The weight of a rubber-tracked rover reaches the track through small twin wheels. One such wheel, without its tyre, is wanted 700 times a year, 28 to a rover.

- A rubber tyre 10 mm thick is moulded on afterwards; the outside over the tyre is 110 mm.
- Bearing: sealed double-row, 47 mm outside and 20.6 mm wide. Its inner face lies 20.4 mm from the track's middle.
- The track's lugs reach 15 mm from the middle and push the wheel outward with up to 1,000 N at the rim.
- A fixed plate stands 47 mm from the middle.
- A 2 mm retaining ring, 76 mm across, lies on the bearing's outer face with three M5 screws on a 62 mm circle; their heads are 2.75 mm high.
- Radial load: 710 N at worst.
- Mud and water. No casting tools.

Without casting tools the wheel is turned from bar. In 6061-T6 it cuts fast and 28 of them stay light.

The rim is 90 mm across and 27 mm wide. It starts 18 mm from the track's middle, 3 mm clear of the lugs. A rib 3 mm high runs round it, so that the tyre is held by shape as well as by its bond.

The bearing's seat is bored from the outer side and ends at a shoulder 2.4 mm thick with a 41 mm hole. The lugs push outward, so this shoulder takes their load: 1,000 N over π × 47 × 2.4 mm is 3 MPa in shear on average. But the lugs push on one side, 45 mm from the axis, so the peak there is 1 + 2 × 45 / 23.5 = 4.8 times that, 14 MPa. Bending is worse: 33 N on each mm of the shoulder's edge, 2 mm from the seat's wall, make 6 × 33 × 2 / 2.4² = 69 MPa, a quarter of the 275 MPa at which 6061-T6 yields.

A recess 78 mm wide and 4 mm deep sinks the retaining ring, so its screw heads stay 1.25 mm short of the fixed plate. The M5 threads are 12 mm deep and blind, which keeps water out from the inner side.

The part in FreeCAD (millimetres):

```python
"""Road wheel. Z is its axis; z = 0 is its inner face, 18 mm from the track's middle, and +Z points outward."""

import FreeCAD as App
import Part
from FreeCAD import Vector
from math import cos, radians, sin, tan

ROAD_D = 110
TYRE_T = 10
WHEEL_V, WHEEL_W, RECESS = 18, 27, 4  # V: from the middle of the track
TYRE_KEY_W, TYRE_KEY_H = 6, 3  # a rib round the rim, over which the tyre is vulcanised
ROAD_RECESS_D = 78
WHEEL_BEARING = (20, 47, 20.6)
SHOULDER_D = 41
RETAINER_PCD = 62
RETAINER_TAP = 12
SEAT_V1 = WHEEL_V + WHEEL_W - RECESS
SEAT_V0 = SEAT_V1 - WHEEL_BEARING[2]
WHEEL_PRESS = 0.02
CHAMFER = 0.5
THREAD = {3: 0.5, 4: 0.7, 5: 0.8, 6: 1, 8: 1.25, 10: 1.5, 12: 1.75}  # coarse pitches
DOWN = Vector(0, 0, -1)


def circle_of(count, pcd, start=0):
    return [(pcd / 2 * cos(radians(start + 360 * k / count)), pcd / 2 * sin(radians(start + 360 * k / count))) for k in range(count)]


def turned(points):
    """Revolves a profile of (radius, z) points."""
    corners = [Vector(r, 0, z) for r, z in points]
    face = Part.Face(Part.makePolygon(corners + corners[:1]))
    return face.revolve(Vector(0, 0, 0), Vector(0, 0, 1), 360)


def drilled_depth(d, depth):
    return depth + 3 * THREAD[d]


def tapped(shape, points, d, depth, z):
    """Blind tapped holes down from height z, with the drill's run-on and point."""
    core = d - THREAD[d]
    drilled = drilled_depth(d, depth)
    for x, y in points:
        top = Vector(x, y, z)
        shape = shape.cut(Part.makeCylinder(d / 2, depth, top, DOWN))
        shape = shape.cut(Part.makeCylinder(core / 2, drilled, top, DOWN))
        shape = shape.cut(Part.makeCone(core / 2, 0, core / 2 / tan(radians(70)), top + DOWN * drilled, DOWN))
    return shape


def rim_profile(d):
    """From the inner face over the tyre's key to the outer face."""
    r, a, b = d / 2 - TYRE_T, (WHEEL_W - TYRE_KEY_W) / 2, (WHEEL_W + TYRE_KEY_W) / 2
    return [(r, 0), (r, a - 1), (r + TYRE_KEY_H, a), (r + TYRE_KEY_H, b), (r, b + 1), (r, WHEEL_W)]


def hub_profile(recess_d):
    """From the outer face through the bearing's seat to the inner face."""
    seat, c, floor = (WHEEL_BEARING[1] - WHEEL_PRESS) / 2, CHAMFER, WHEEL_W - RECESS
    return [(recess_d / 2 + 2, WHEEL_W), (recess_d / 2, floor), (seat + c, floor), (seat, floor - c), (seat, SEAT_V0 - WHEEL_V), (SHOULDER_D / 2, SEAT_V0 - WHEEL_V), (SHOULDER_D / 2, 0)]


RETAINER_HOLES = circle_of(3, RETAINER_PCD, 90)
d = ROAD_D
recess_d = ROAD_RECESS_D

part = turned(rim_profile(d) + hub_profile(recess_d))
part = tapped(part, RETAINER_HOLES, 5, RETAINER_TAP, WHEEL_W - RECESS)

result = part
Part.show(result)
```
